- The second long bar of a parallelogram that keeps a toy robot's right foot parallel to its torso. It also moves a rocker and an arm rod.
- Datum: the axis of a fixed 4 mm steel shaft, in the link's middle plane. The link swings ±12° on it and must stop there.
- Foot: a 4.1 mm bore 56.5 mm below the datum, its middle 5 mm outward.
- Hip shaft: fixed, 6 mm, 13 mm forward and 10.5 mm down. It crosses the link's plane.
- Rocker: a fork with faces 4.1 mm apart, 22 mm forward at the datum's height.
- Arm rod: an eye of 4.4 mm bore, 2.5 mm thick, on the inner side, 11.5 mm forward and 2.5 mm up.
- A torso rib ends 12.4 mm inward of the datum.
- Load: about 80 N along the line from shaft to foot, when a child leans on the head.
- Play at the pivots tilts the whole body, so keep it to 0.1 mm.
- 60,000 a year.

Five neighbours meet this bar, and one acetal moulding serves them all without bushes.

The blade is 3 mm thick, and 5 mm toward the foot. A curved window, 6.3 mm wide and centred on the link shaft, lets the hip shaft through; its ends meet that shaft at ±12° and stop the stride.

The hub on the link shaft is 13.6 mm long. Its bore is 4.1 mm in the blade and widens with its draft to 4.35 mm at the inner end, so the blade can lean 1° sideways, which is 1 mm at the foot; the 6.5 mm pin there stays in its bore. The foot pulls 5 mm outside the blade's plane, and a flange 6.5 mm high along the rear edge stiffens the blade against that.

A 4 mm ball works in the rocker's fork, since the two swing about different axes. The rod's eye turns on a 4.2 mm stub, 2.8 mm long, with a pilot for a retaining screw.

The 4 mm foot pin is a weak spot: 80 N × 3.5 mm / 6.28 mm³ = 45 MPa. It is to be tested.

Where the flange ends, 10 mm above the foot's bore, the blade is 6 mm wide, and its middle lies 8.4 mm forward of the load's line. If it were 3 mm thick there, it would reach 80 N × 8.4 mm / 18 mm³ + 80 N × 5 mm / 9 mm³ + 80 N / 18 mm² = 86 MPa, while acetal yields at about 65 MPa. So it is 5 mm thick from 44 mm below the datum down to the foot. The extra 2 mm is on the inner side, which puts the blade's middle 6 mm from the foot's pull: 80 N × 8.4 mm / 30 mm³ + 80 N × 6 mm / 25 mm³ + 80 N / 30 mm² = 44 MPa. The extra's rear edge is bevelled at 45° down to the link's lower end, or it would rub on the shin's rear wall at full swing. The corner that this takes off carries little, and its loss adds less than 1 MPa.

The model, in build123d:

```python
"""Right link."""

import math
from functools import cache
from build123d import *

HIP_X = 31
LEG = 56.5
HIP_RANGE = 12
FINE_DRAFT = 0.6
PLAY = 0.15
PILOT = 1.76
PIVOT_PLAY = 0.1  # on the diameter, at each of the four pivots that keep the body upright
HIP_SHAFT = (6, 41.5)
LINK_SHAFT = (4, 29)
HIP_RIB = (12.1, 13.6)
LINK_X, LINK_T, LINK_OFFSET = 26, 3, (13, 10.5)  # the parallelogram's short side, in y and z
LINK_EYE = 7
LINK_FOOT = 5.2
LINK_PIN = 4
LINK = ((13, 13.8), (1.5, 14.6), (-6, 12.2), (-6.2, 6), (-8, 4.2), (-8, 0.6), (0, -10), (0, -31), (2.5, -39), (11.3, -47.8), (14.8, -44.3), (7.6, -36), (7.6, 1), (9, 4), (14.4, 7.4))  # from the hip
LINK_FLANGE = ((5.6, 7.6), (-36, 1), 6.5)  # along the blade's rear edge: y, z and height
LINK_BACK, LINK_EXTRA = ((-6, -31.5), (7.9, -31.5), (7.9, -36), (15.9, -45.2), (15.9, -52), (-6, -52)), 2  # bounds of the blade's thicker end, from the hip, and what it gains on the inner side
ROCKER_ARM = 22
ROCKER_BALL = 4
ROD_PIN = (-11.5, 2.5)
ROD_T = 2.5
PIVOT_D = 4.2
CUT = Mode.SUBTRACT


def spot(axis, at, level):
    """The point at that level on the axis; at gives the other two coordinates, in the order x, y, z."""
    k = "xyz".index(axis)
    return Vector(*at[:k], level, *at[k:])


def lean(start, end, draft):
    return abs(end - start) * math.tan(math.radians(draft))


def post(axis, at, start, end, d, draft=0):
    base = Plane(spot(axis, at, start), z_dir=spot(axis, (0, 0), end - start))
    if not draft:
        return Solid.make_cylinder(d / 2, abs(end - start), base)
    return Solid.make_cone(d / 2, d / 2 - lean(start, end, draft), abs(end - start), base)


def grown(points, by):
    """A polygon with its sides moved outward."""
    turn = math.copysign(1, sum(a[0] * b[1] - a[1] * b[0] for a, b in zip(points, [*points[1:], points[0]])))
    corners = []
    for k, p in enumerate(points):
        a, b = [Vector(v[1] - u[1], u[0] - v[0]).normalized() * turn for u, v in ((points[k - 1], p), (p, points[(k + 1) % len(points)]))]
        shift = (a + b) * (by / (1 + a.dot(b)))
        corners.append((p[0] + shift.X, p[1] + shift.Y))
    return corners


def prism(axis, points, start, end, draft=0, r=0, grow=0, at=(0, 0)):
    """A polygon, with corners of radius r."""
    ends = (start, grow), (end, grow - lean(start, end, draft))
    near, far = [[spot(axis, (u + at[0], v + at[1]), level) for u, v in grown(points, by)] for level, by in ends]
    walls = [(near[k - 1], near[k], far[k], far[k - 1]) for k in range(len(points))]
    solid = Solid(Shell([Face(Wire.make_polygon(corners)) for corners in (near, far, *walls)]))
    return solid.fillet(r, solid.edges().group_by(Axis((0, 0, 0), spot(axis, (0, 0), 1)))[1]) if r else solid


def pad(axis, us, vs, start, end, draft=0, r=0):
    return prism(axis, [(us[0], vs[0]), (us[1], vs[0]), (us[1], vs[1]), (us[0], vs[1])], start, end, draft, r)


def turned(axis, at, profile):
    """A solid of revolution; the profile's points are level, radius and, where the corner is round, its radius."""
    points = [spot(axis, (at[0] + p[1] * 0.6, at[1] + p[1] * 0.8), p[0]) for p in profile]
    face = Face(Wire.make_polygon(points))
    for point, p in zip(points, profile):
        if len(p) > 2:
            face = face.fillet_2d(p[2], [min(face.vertices(), key=lambda v: (Vector(v) - point).length)])
    return Solid.revolve(face, 360, Axis(spot(axis, at, 0), spot(axis, (0, 0), 1)))


def ball(r, at=(0, 0, 0)):
    return Solid.make_sphere(r, Plane(at, x_dir=(0, -0.6, 0.8), z_dir=(1, 0.08, 0.06)))


def joined(*shapes):
    return shapes[0].fuse(*shapes[1:])


def bearing(axis, at, waist, start, end, d):
    """A bore that two pins form; they meet at its waist."""
    return joined(post(axis, at, waist, start, d, -FINE_DRAFT), post(axis, at, waist, end, d, -FINE_DRAFT))


@cache
def make_left_link():
    """The parallelogram's second long side; its arm works the rocker and the arm rod. The ends of its window meet the hip shaft and stop the stride."""
    t, hip, pin = LINK_T / 2, (-LINK_OFFSET[0], -LINK_OFFSET[1]), LINK_PIN / 2
    radius, (ys, zs, high), tip = math.hypot(*hip), LINK_FLANGE, HIP_X - LINK_X + 3
    swing = HIP_RANGE - math.degrees(PLAY / radius)
    with BuildPart() as link:
        with BuildSketch(Plane.YZ) as blade:
            add(Face(Wire.make_polygon([(y + hip[0], z + hip[1]) for y, z in LINK[::-1]])))
            for at, d in (((0, 0), LINK_EYE), ((0, -LEG), LINK_FOOT), (ROD_PIN, 6)):
                with Locations(at):
                    Circle(d / 2)
            with BuildLine(mode=Mode.PRIVATE) as track:
                CenterArc((0, 0), radius, math.degrees(math.atan2(hip[1], hip[0])) - swing, 2 * swing)
            SlotArc(track.edge(), HIP_SHAFT[0] + 2 * PLAY, mode=CUT)
        extrude(blade.sketch, amount=t, both=True)
        back = prism("x", LINK_BACK, -t, -t - LINK_EXTRA, 45, at=hip)  # its slope bevels the rear edge, clear of the shin
        add(extrude(blade.sketch, amount=t + 2 * LINK_EXTRA, both=True, mode=Mode.PRIVATE) & back)
        add(pad("x", [y + hip[0] for y in ys], [z + hip[1] for z in zs], t, t + high, FINE_DRAFT))
        add(post("x", (0, 0), -t, HIP_RIB[1] + 0.3 - LINK_X, LINK_EYE, FINE_DRAFT))
        add(bearing("x", (0, 0), 0, -20, 20, LINK_SHAFT[0] + PIVOT_PLAY), mode=CUT)
        add(post("y", (0, 0), 4 - ROCKER_ARM, -ROCKER_ARM, LINK_T - 0.1, 1.5))
        add(ball(ROCKER_BALL / 2, (0, -ROCKER_ARM, 0)))
        add(post("x", ROD_PIN, -t, -t - ROD_T - 2 * PLAY, PIVOT_D))
        add(bearing("x", ROD_PIN, 0, -10, 10, PILOT - 0.1), mode=CUT)
        add(turned("x", (0, -LEG), [(t, 0), (t, pin + 0.03), (tip - 0.4, pin - 0.03), (tip, pin - 0.45), (tip, 0)]))  # pin in the foot
    return link.part


part = make_left_link()
plane = Plane.YZ

with BuildPart() as other:
    add(part)
    mirror(about=plane, mode=Mode.REPLACE)

result = other.part
```
